Behind this glossy panel lie a robot's fuses and battery plug. Service staff must be able to take it off from outside with a hex key.

Datum: the round base's axis, and the floor; angles from the tail. Outside radius 250 mm.

- Skirt recess below, edge at 75.7 mm, 8 mm corners; cover rim above, at 186.3 mm.
- Pillars at both ends, 0.3 mm beyond 82° each side at mid-height, leaning 4° toward the tail at the top; their flanges back the panel at radius 247 mm.
- Charging panel: comes through flush, from 114.3 to 175.7 mm high, 59.5 mm to each side, 6 mm corners.
- Four steel brackets at ±20° and ±39°, faces at radius 246.7 mm, M4 threads at 120 mm. The screws pass brass sleeves 5.5 mm across and 3.4 mm long, with 10 mm flanges.
- Temperature may change by 30 °C.
- 120 a year.

Black acrylic, 3 mm thick, is laser-cut and bent hot round a drum: it is glossy without paint and needs no mould.

The panel wraps 82° to each side. As that is under 90°, it pulls straight back once its screws are out.

Acrylic grows more than the steel behind it. The outer screws sit 170 mm round from the tail, where 30 °C makes a difference of about 0.3 mm. The four holes are 7 mm for 5.5 mm sleeves, so there is 0.75 mm all round. The sleeves are longer than the sheet is thick and take the screws' force, and their 10 mm flanges still cover the holes.

The ends need more room than the screws. They lie 357 mm round from the tail, where 30 °C makes a difference of up to 0.6 mm. With a gap of only 0.3 mm to each pillar, the panel would jam between them when it warms, and bow. So each end is cut back by 0.5 mm, which gives a gap of 0.8 mm.

The window for the charging panel is closed on all sides, with 5 mm corners. It leaves 38 mm of sheet below and 10 mm above, which joins the two halves.

The part in CadQuery (millimetres):

```python
"""Rear panel. The origin lies on the base's axis at floor level, Z up; the tail is at -X, and headings count from the nose, +X."""

import math
import cadquery as cq

DRUM_R = 250
PANEL_T, PANEL_Z, PANEL_TOP, PANEL_CORNER = 3, 76, 186, 8
REAR_PANEL_ARC, PANEL_LEAN = 82, 4  # degrees each side; both ends lean back
END_CUT = 0.5  # off each end: warmth moves it by up to 0.6, and the pillars stand only 0.3 beyond the arc
ANGLE_AT = (50, 141, 160)
HATCH_SCREW_Z = 120
HATCH_HOLE = 7
SERVICE_ARC = 14
SERVICE_Z = 114
SERVICE_TOP = 176
SERVICE_CORNER = 5
SIDES = (1, -1)  # left, right


def sin(degrees):
    return math.sin(math.radians(degrees))


def cos(degrees):
    return math.cos(math.radians(degrees))


def tan(degrees):
    return math.tan(math.radians(degrees))


def radial(radius, degrees, z):
    """The plane on the drum's side at that heading, its z outward and its y upward."""
    return cq.Plane(
        origin=(radius * cos(degrees), radius * sin(degrees), z),
        xDir=(-sin(degrees), cos(degrees), 0),
        normal=(cos(degrees), sin(degrees), 0),
    )


ANGLE_HEADINGS = [side * a for a in ANGLE_AT for side in SIDES]
HATCH_HEADINGS = ANGLE_HEADINGS[2:]


def sector(r0, r1, z0, z1, arc):
    """Part of a ring, arc degrees to each side of +X."""
    return (
        cq.Workplane("XZ")
        .moveTo((r0 + r1) / 2, (z0 + z1) / 2)
        .rect(r1 - r0, z1 - z0)
        .revolve(2 * arc, (0, 0), (0, 1))
        .rotate((0, 0, 0), (0, 0, 1), -arc)
    )


def window(r0, r1, z0, z1, arc, corner, lean=0):
    """A window in a round wall, about +X, with round corners; its ends lean outward, going up, from the middle height."""
    solid = sector(r0, r1, z0, z1, arc + math.degrees((z1 - z0) * abs(tan(lean)) / r0) + 1)
    for side in SIDES:
        end = cq.Plane(
            origin=(0, 0, (z0 + z1) / 2),
            xDir=(cos(arc), side * sin(arc), 0),
            normal=(-sin(arc) * cos(lean), side * cos(arc) * cos(lean), -sin(lean)),
        )
        solid = solid.cut(cq.Workplane(end).rect(3 * r1, 3 * r1).extrude(50))
    return solid.edges("%LINE and #Z").fillet(corner)


panel = window(
    DRUM_R - PANEL_T,
    DRUM_R,
    PANEL_Z,
    PANEL_TOP,
    REAR_PANEL_ARC - math.degrees(END_CUT / DRUM_R),
    PANEL_CORNER,
    -PANEL_LEAN,
)
panel = panel.cut(window(DRUM_R - 12, DRUM_R + 5, SERVICE_Z, SERVICE_TOP, SERVICE_ARC, SERVICE_CORNER))
panel = panel.rotate((0, 0, 0), (0, 0, 1), 180)

for heading in HATCH_HEADINGS:
    panel = panel.cut(
        cq.Workplane(radial(DRUM_R, heading, HATCH_SCREW_Z))
        .circle(HATCH_HOLE / 2)
        .extrude(PANEL_T + 1, both=True)
    )

result = panel
```
